- Steadies the lower part of a hanging drone battery, so that it can't rock on its plug.
- Datum: x from the battery's centre, y from the middle of its side rib, z downward from the frame's underside.
- The battery hangs by a flange 87.5 mm above this datum.
- Battery side at z 0: x 124.1; rib 3.3 mm wide, reaching x 131.1. All of them taper 0.55° inward going down. The rib ends at z 34.5.
- Frame: M4 threads at x 165 and 185, y 0, open downward. Its underside spans only x 157 to 194 here.
- Battery 12.1 kg, its centre about 115 mm below the flange. A 1 g jolt sideways puts about 156 N on one guide.
- It bears no weight.
- Mud and spray from below.
- 60,000 a year.

Only a sideways push arrives here, so the guide can be small. It reaches 14 mm below the frame, well inside the rib's length, and its face is 32 mm wide. The tapers let the battery touch first along the face's upper edge, of which about 19 mm is straight. Even on a strip only 1 mm high, 156 N press with about 8 MPa, under a tenth of what wet PA6-GF30 stands.

The slot is 0.3 mm clear of side and rib at the frame, and its draft and the battery's taper open this to about 0.6 mm at the lower end. The battery therefore enters freely and touches only when it sways.

PA6-GF30, injection moulded, stands the rubbing and the wet. The block is hollow, with 2.6 mm walls and a 3 mm floor level with the frame's underside, and rounded inside corners where the walls meet the floor.

A flange 3 mm thick and 24 mm wide runs outward to x 193. It takes both M4 screws from below, clear of the battery, so the guide can be changed with the frame closed. The flange alone bears on the frame, which ends at x 157, short of the block. The push comes in at the upper edge, 1.5 mm from the flange's middle, and bends it with only 156 × 1.5 / (24 × 3² / 6) = 6.5 MPa.

CAD program (build123d, mm):

```python
"""Lower battery guide. Hangs under the rear frame, 87.5 below the battery's flange, so that the battery can't rock on its plug."""

import math
from collections import namedtuple
from build123d import *

Z = Vector(0, 0, 1)
Arm = namedtuple("Arm", "name hub sweep length roll lean aft fold link blades stow catch_y")
REAR = Arm("rear", (817, 715, 594), 31.5, 731, -8, 8, -1, 118, 68, 96, 174, 186)
SHELL_H = 30
SHELL_T = 2.5
SHELL_TOP = SHELL_H + SHELL_T
BATTERY_Z = 652
CASE_SIZE = (250, 144)
CASE_COVE = 1.3  # the radius of the inside corners of case and lid
GUIDE_SCREWS = (165, 185)
GUIDE_RIB, CASE_DRAFT, LOWER_GUIDE_H = (14, 5, 125), 0.55, 14


def inset(corners, by, least=0.3):
    """A polygon of (x, y[, radius]) corners, moved inward; round corners keep the least radius."""
    points = [Vector(*c[:2]) for c in corners]
    turn = math.copysign(1, sum(a.cross(b).Z for a, b in zip(points, points[1:] + points[:1])))
    moved = []
    for k, (corner, point) in enumerate(zip(corners, points)):
        a, b = (point - points[k - 1]).normalized(), (points[(k + 1) % len(points)] - point).normalized()
        at = point + Z.cross(a + b) * (turn * by / (1 + a.dot(b)))
        radius = max(corner[2] - by * math.copysign(1, turn * a.cross(b).Z), least) if corner[2:] and corner[2] else 0
        moved.append((at.X, at.Y, radius))
    return moved


def outline(corners):
    """The face inside a polygon of (x, y[, radius]) corners."""
    face = Face(Wire.make_polygon([c[:2] for c in corners]))
    for x, y, *radius in corners:
        if radius and radius[0]:
            face = face.fillet_2d(radius[0], [min(face.vertices(), key=lambda v: math.hypot(v.X - x, v.Y - y))])
    return face


def oblong(width, height, radius=0, at=(0, 0)):
    return [(at[0] + a * width / 2, at[1] + b * height / 2, radius) for a, b in ((1, 1), (-1, 1), (-1, -1), (1, -1))]


def pad(corners, start, end, draft=0, on=Plane.XY):
    """An extrusion that has the given outline at start and narrows by the draft toward end."""
    first = Pos(0, 0, start) * outline(corners)
    if not draft:
        return on * Solid.extrude(first, Z * (end - start))
    last = Pos(0, 0, end) * outline(inset(corners, abs(end - start) * math.tan(math.radians(draft))))
    return on * Solid.make_loft([first.outer_wire(), last.outer_wire()], ruled=True)


def inside_corners(part, level, across=Z):
    """The edges at which walls, ribs and bosses rise from the flat faces at that level."""
    flats = [face for face in part.faces().filter_by(Plane((0, 0, 0), z_dir=across)) if abs(face.center().dot(across) - level) < 0.01]
    return ShapeList(edge for face in flats for edge in face.edges() for point, aside in [(edge @ 0.5 + face.normal_at() * 0.1, across.cross(edge % 0.5) * 0.2)]
                     if part.solid().is_inside(point + aside) or part.solid().is_inside(point - aside))


def join(*shapes):
    add(list(shapes))


def cut(*shapes):
    add(list(shapes), mode=Mode.SUBTRACT)


GUIDE_H = BATTERY_Z - 3 - REAR.hub[2] - SHELL_TOP


def guide_slot(depth):
    """The corners of half a guide's slot, 0.3 clear of the case and its rib at that depth under the seam."""
    taper = depth * math.tan(math.radians(CASE_DRAFT)) - 0.3
    face, flank = CASE_SIZE[0] / 2 - taper, GUIDE_RIB[1] / 2 - taper
    return [(face + GUIDE_RIB[0] / 2 + 1, flank, 1), (face, flank, CASE_COVE + 0.3)]


slot = guide_slot(3 + GUIDE_H + 2 * SHELL_TOP)
half = [*slot, (slot[1][0], 16, 3), (156, 16, 4)]
plan = [*half, *[(x, -y, *r) for x, y, *r in reversed(half)]]
with BuildPart() as guide:
    join(pad(plan, 0, LOWER_GUIDE_H, 0.6), pad(oblong(44, 24, 4, (171, 0)), 0, 3, 0.6))
    cut(pad(inset(plan, 2.6, 1.6), LOWER_GUIDE_H, 3, 0.6))
    fillet(inside_corners(guide.part, 3), 1.3)
    with Locations(*[(x, 0) for x in GUIDE_SCREWS]):
        Hole(2.25)

result = guide.part
```
